Users set gas pressure with this knob, turning it 7.75 times in all at up to 0.7 N·m, sometimes with gloves, between -40 and +74 °C. It is fixed round a brass core, 17 mm hexagon by 10 mm tall with a groove at mid-height, whose underside is the zero for heights. At the lowest position the core rests on a fixed cover 32.5 mm in diameter, widening to 35 mm at -17.5 mm, with a vent hole from -36 mm down that must stay open. Above the core come a 16 mm nut up to 15 mm and a push-in plug with a 40 mm lid, 1.5 mm thick, and springy fingers 9.5 mm long on a 37 mm circle. 1,000 knobs are needed a year.

Gloved hands want a large, lobed knob, and the cover below wants a hollow one. I make it 58 mm across at its widest and 52 mm tall, narrowing to 47.5 mm at the rim, with eight flutes up to 3 mm deep.

The lobes are up to 10.5 mm thick beside the plug's pocket. A thermoplastic would sink there, so I use phenolic, compression moulded over the core. It also stays stiff in heat and cold.

The skirt reaches 33.9 mm below the core's underside, which leaves the vent 2 mm clear at the lowest position. Its bore is 42 mm at the rim, 3.5 mm clear of the cover all round, and tapers inward for release. A 4 mm web joins the skirt to a 26 mm hub. The hub stops 0.5 mm short of both ends of the core, so nut and cover touch brass only. Above the web a 37 mm pocket grips the plug's fingers, and a recess sets the lid flush.

The part in FreeCAD (millimetres):

```python
"""Regulator knob; heights from its rim, which is 33.85 mm below the core's underside."""

import math

import FreeCAD as App
import Part
from FreeCAD import Vector

FINE = 1
RELIEF_W = 2
DRAFT = 0.02  # of the mouldings, per mm
SCREW_D = 10
SET_TURNS = 6.75
CAP_Z = 36.6
CAP_H = 63.5
KNOB_Z, KNOB_H, KNOB_RIM_D, KNOB_D, KNOB_WIDEST, KNOB_TOP_D, KNOB_ROUND = 73, 52, 47.5, 58, 42, 43, 12
FLUTES, FLUTE_R, FLUTE_DEPTH = 8, 16, 3
LID_D, LID_T = 40, 1.5
KNOB_BORE, KNOB_WEB, KNOB_HUB_D = 42, 4, 26
LID_SKIRT_D = 37
LID_GRIP_AT = 8.5
INSERT_AF, INSERT_H, INSERT_WAIST = 17, 10, 15
INSERT_AT = CAP_Z + CAP_H + SET_TURNS * FINE - KNOB_Z  # underside of the core (the insert), which rests on the fixed cover at the lowest position


def rod(d, z0, z1, top=None):
    """A round feature on the axis; with top it tapers to that diameter."""
    if top is None:
        return Part.makeCylinder(d / 2, z1 - z0, Vector(0, 0, z0))
    return Part.makeCone(d / 2, top / 2, z1 - z0, Vector(0, 0, z0))


def hexagon(af, z0, z1):
    r = af / 2 / math.cos(math.radians(30))
    corners = [Vector(r * math.cos(math.radians(a)), r * math.sin(math.radians(a)), z0) for a in range(0, 360, 60)]
    section = Part.Face(Part.makePolygon(corners + corners[:1]))
    return section.extrude(Vector(0, 0, z1 - z0))


def make_knob_insert():
    body = hexagon(INSERT_AF, 0, INSERT_H)
    body = body.cut(rod(2 * INSERT_AF, (INSERT_H - RELIEF_W) / 2, (INSERT_H + RELIEF_W) / 2))
    body = body.fuse(rod(INSERT_WAIST, 0, INSERT_H)).removeSplitter()
    return body.cut(rod(SCREW_D, 0, INSERT_H))  # M10 x 1


# Outline, with the round from the top to the widest point
top = Vector(KNOB_TOP_D / 2, 0, KNOB_H)
widest = Vector(KNOB_D / 2, 0, KNOB_WIDEST)
chord = widest - top
sagitta = KNOB_ROUND - math.sqrt(KNOB_ROUND**2 - (chord.Length / 2) ** 2)
middle = (top + widest) * 0.5 + Vector(-chord.z, 0, chord.x) * (sagitta / chord.Length)
sides = Part.makePolygon([widest, Vector(KNOB_RIM_D / 2, 0, 0), Vector(0, 0, 0), Vector(0, 0, KNOB_H), top])
outline = Part.Wire(sides.Edges + [Part.Arc(top, middle, widest).toShape()])
knob = Part.Face(outline).revolve(Vector(0, 0, 0), Vector(0, 0, 1), 360)
# The seam goes where a flute removes it
knob = knob.rotated(Vector(0, 0, 0), Vector(0, 0, 1), 180 / FLUTES)

deepest = KNOB_D / 2 - FLUTE_DEPTH
sections = []
for r, z in ((KNOB_RIM_D / 2 - 0.2, 0), (deepest, KNOB_WIDEST), (deepest - 0.3, KNOB_H)):
    sections.append(Part.Wire(Part.makeCircle(FLUTE_R, Vector(r + FLUTE_R, 0, z))))
flute = Part.makeLoft(sections, True, True)
for i in range(FLUTES):
    knob = knob.cut(flute.rotated(Vector(0, 0, 0), Vector(0, 0, 1), (180 + 360 * i) / FLUTES))

web = INSERT_AT + (INSERT_H - KNOB_WEB) / 2
knob = knob.cut(rod(KNOB_BORE, 0, web, top=KNOB_BORE - 2 * DRAFT * web))
grip = KNOB_H - LID_T - LID_GRIP_AT + 1
knob = knob.cut(rod(LID_SKIRT_D, web + KNOB_WEB, grip))
knob = knob.cut(rod(LID_SKIRT_D, grip, KNOB_H - LID_T, top=LID_SKIRT_D + 1.5))
knob = knob.cut(rod(LID_D + 0.3, KNOB_H - LID_T, KNOB_H))
knob = knob.fuse(rod(KNOB_HUB_D, INSERT_AT + 0.5, INSERT_AT + INSERT_H - 0.5))
knob = knob.cut(make_knob_insert().translated(Vector(0, 0, INSERT_AT)))
knob = knob.cut(rod(SCREW_D + 2, 0, KNOB_H))

result = knob.removeSplitter()
Part.show(result)
```
